The shin links ankle and knee of a hand-posed robot leg used in classrooms, with the knee axis 60 mm above the ankle axis. At the ankle it straddles a foot lug 25.4 mm wide and rounded to 21 mm, dips its ears into hollows in the foot 46.6 mm over all and 21.8 mm in radius, and seats a two-part pin that a screw draws together with 210 N: 9.7 mm journals, 12.5 mm heads on 90° cones starting 13.85 mm from the middle, and on one half four keys 2 mm wide reaching 6.15 mm from the axis. At the knee it sits between thigh cheeks 25.5 mm apart, 50 mm over all, rounded to 23 mm and joined by a web 24 mm from the knee axis, which turn at least 66° on a 9.7 mm journal and are pressed in with 150 N each to hold 0.35 N m; a 4 mm lead must pass from knee to ankle, a hand may push sideways with 100 N at 128 mm above the ankle, and 100 shins a year serve left and right legs alike.

I print the shin in PETG on its back, so that the layers run along it and a sideways push does not pull them apart.

The ankle fork is 25.5 mm wide, 0.05 mm a side over the foot's lug, with cheeks 9.75 mm thick. Its roof is 22 mm above the axis, 1 mm clear of the lug. Printed widths can stray by 0.2 mm, more than the play at the cheeks, so both hinges must be tried before their pins go in: rings that bind are rubbed down, and a loose fork is printed again with its width corrected. Both cheeks have the cone seat and four keyways, so the keyed half can go in from either side and one shin fits both legs.

The knee tongue is 24.5 mm wide with friction rings of 28 to 37 mm diameter. At 150 N a side and a friction of 0.3 they hold 1.5 N m. The shoulders, 38 mm up, would foul the thigh's ears by 1 mm, so hollows clear these by 0.8 mm.

A 20 × 26 mm channel takes the lead and narrows to 20 × 5.6 mm behind the knee pin. An open groove runs down the front. Drilling the knee bore to 10 mm clears out its support.

The model, in FreeCAD:

```python
"""Shin. Ankle fork below, knee tongue above, wire groove in front. Origin on the ankle axis."""

import FreeCAD as App
import Part
from FreeCAD import Vector

SHIN_L = 60  # ankle to knee
LUG_W = 24.5
GAP = 0.5  # beside each lug
EAR_GAP = 0.8  # round each ear of a fork
FORK_W = LUG_W + 2 * GAP
BEVEL = 2  # outer edges of the cheeks
LEAD_IN = 0.5  # mouths of the fork and of the knee bore
KNEE_SWING = 86  # each way, until the thigh's flank lies on the shin's shoulders
LAND_BORE = 28
LAND_D = 37
LAND_PLAY = 0.05  # at each cheek until the screw is tightened
LAND_H = GAP - LAND_PLAY
PIN_D = 12.5
PIN_PLAY = 0.3  # on the diameter, in cheek and lug
BORE = 10  # through cheeks and lug
HEAD_BORE = PIN_D + PIN_PLAY
BORE_LEAD_IN = 0.3
SEAT_X = 14  # where the 90 degree seat in a cheek meets the bore
KEYS = 4  # under the pin's head; they hold the nut against the screw
KEY_W = 2
CHANNEL_W = 20
CHANNEL_D = 26
CHANNEL_CLEAR = 7.4  # from the knee pin's axis: the channel passes behind this pin as a way of 20 x 5.6
SHIN_W = 45
SHIN_R = 21
FORK_ROOF = 22
SHOULDER = 38
GROOVE_TOP = 50  # open wire groove down the front
GROOVE_DEPTH = 5
THIGH_W = 50
THIGH_R = 23

ORIGIN = Vector(0, 0, 0)
X = Vector(1, 0, 0)
Y = Vector(0, 1, 0)


def polygon(*points):
    """A face in the XY plane with these corners."""
    corners = [Vector(x, y, 0) for x, y in points]
    return Part.Face(Part.makePolygon(corners + corners[:1]))


def both_sides(shape):
    """The shape and its mirror image across the YZ plane."""
    return Part.makeCompound([shape, shape.mirror(ORIGIN, X)])


def cheek_section(width, radius):
    """The section through one ear of a fork, with its side play: x along the pin, y outward from it."""
    inner, outer = LUG_W / 2, width / 2 + EAR_GAP
    return polygon((inner, 0), (outer, 0), (outer, radius - BEVEL), (outer - BEVEL, radius), (inner, radius))


def ear_room(width, radius, swing):
    """The room that an upright fork's two ears sweep about the x axis; its ends are the hinge's stops."""
    sweep = cheek_section(width, radius + EAR_GAP).revolve(ORIGIN, X, 360)
    normal = App.Rotation(X, -swing).multVec(Vector(0, 0, 1))
    flank = cheek_section(width, radius).rotated(ORIGIN, X, -swing).extrude(normal * radius)
    return both_sides(sweep.multiFuse([flank, flank.mirror(ORIGIN, Y)]))


def lug_bore():
    """A lug's running bore along x, with a lead-in at each mouth."""
    face, bore = LUG_W / 2, BORE / 2
    section = polygon((-face, 0), (face, 0), (face, bore + LEAD_IN), (face - LEAD_IN, bore),
                      (LEAD_IN - face, bore), (-face, bore + LEAD_IN))
    return section.revolve(ORIGIN, X, 360)


def lands():
    """The friction lands on both faces of a lug, about the x axis; their 45 degree edges lead the fork on."""
    face, inner, outer = LUG_W / 2, LAND_BORE / 2, LAND_D / 2
    section = polygon((face, inner - LAND_H), (face + LAND_H, inner),
                      (face + LAND_H, outer), (face, outer + LAND_H))
    return both_sides(section.revolve(ORIGIN, X, 360))


def seat_x(diameter):
    """How far from the hinge's middle the 90 degree seat has this diameter."""
    return SEAT_X + (diameter - BORE) / 2


def fork_bore(width):
    """The countersunk seats along x in both cheeks of a fork, with keyways and a lead-in at each mouth."""
    inner, outer, bore, head = FORK_W / 2, width / 2, BORE / 2, HEAD_BORE / 2
    tool = polygon((inner, 0), (outer, 0), (outer, head + BORE_LEAD_IN),
                   (outer - BORE_LEAD_IN, head), (inner, head)).revolve(ORIGIN, X, 360)
    # The seat is a collar in the head's bore, parted by the keyways
    collar = polygon((inner, bore + BORE_LEAD_IN), (inner + BORE_LEAD_IN, bore), (SEAT_X, bore),
                     (seat_x(HEAD_BORE + 2), head + 1), (inner, head + 1)).revolve(ORIGIN, X, 360)
    key_w = KEY_W + PIN_PLAY
    key = Part.makeBox(outer - inner, HEAD_BORE, key_w, Vector(inner, 0, -key_w / 2))
    collar = collar.cut([key.rotated(ORIGIN, X, i * 360 / KEYS) for i in range(KEYS)])
    return both_sides(tool.cut(collar))


def channel(depth):
    """The wiring channel from that depth below a lug's axis, up behind its pin and out at its crown."""
    room = Part.makeBox(CHANNEL_W, CHANNEL_D, depth - CHANNEL_CLEAR,
                        Vector(-CHANNEL_W / 2, -CHANNEL_D / 2, -depth))
    way = Part.makeBox(CHANNEL_W, CHANNEL_D / 2 - CHANNEL_CLEAR, depth + SHIN_R,
                       Vector(-CHANNEL_W / 2, CHANNEL_CLEAR, -depth))
    return room.fuse(way).removeSplitter()


# Cheeks
x = FORK_W / 2
sides = Part.makePolygon([Vector(x, SHIN_R, 0), Vector(x, SHIN_R, SHOULDER),
                          Vector(x, -SHIN_R, SHOULDER), Vector(x, -SHIN_R, 0)])
arc = Part.Arc(Vector(x, -SHIN_R, 0), Vector(x, 0, -SHIN_R), Vector(x, SHIN_R, 0)).toShape()
cheek = Part.Face(Part.Wire([sides, arc])).extrude(Vector((SHIN_W - FORK_W) / 2, 0, 0))
for face_x, size in ((SHIN_W / 2, BEVEL), (FORK_W / 2, LEAD_IN)):
    rim = [e for e in cheek.Edges
           if abs(e.CenterOfMass.x - face_x) < 0.01 and e.CenterOfMass.z < SHOULDER - 0.01]
    cheek = cheek.makeChamfer(size, rim)

# Bridge over the fork
bridge_w = FORK_W + 2 * LEAD_IN
bridge = Part.makeBox(bridge_w, 2 * SHIN_R, SHOULDER - FORK_ROOF, Vector(-bridge_w / 2, -SHIN_R, FORK_ROOF))

# Tongue
x = -LUG_W / 2
sides = Part.makePolygon([Vector(x, -SHIN_R, SHIN_L), Vector(x, -SHIN_R, SHOULDER),
                          Vector(x, SHIN_R, SHOULDER), Vector(x, SHIN_R, SHIN_L)])
arc = Part.Arc(Vector(x, SHIN_R, SHIN_L), Vector(x, 0, SHIN_L + SHIN_R), Vector(x, -SHIN_R, SHIN_L)).toShape()
tongue = Part.Face(Part.Wire([sides, arc])).extrude(Vector(LUG_W, 0, 0))

shin = cheek.multiFuse([cheek.mirror(ORIGIN, X), bridge, tongue]).removeSplitter()

knee = Vector(0, 0, SHIN_L)
# Two shallow hollows in the shoulders clear the thigh's ears
shin = shin.cut(ear_room(THIGH_W, THIGH_R, KNEE_SWING).translated(knee))
shin = shin.multiFuse(lands().translated(knee).Solids)
shin = shin.cut(lug_bore().translated(knee))
# Wiring channel, from under the thigh's web down to the ankle fork
shin = shin.cut(channel(SHIN_L - FORK_ROOF).translated(knee))
shin = shin.cut(fork_bore(SHIN_W))
# Wire groove
shin = shin.cut(Part.makeBox(CHANNEL_W, GROOVE_DEPTH, GROOVE_TOP - FORK_ROOF,
                             Vector(-CHANNEL_W / 2, -SHIN_R, FORK_ROOF)))

result = shin.removeSplitter()
Part.show(result)
```
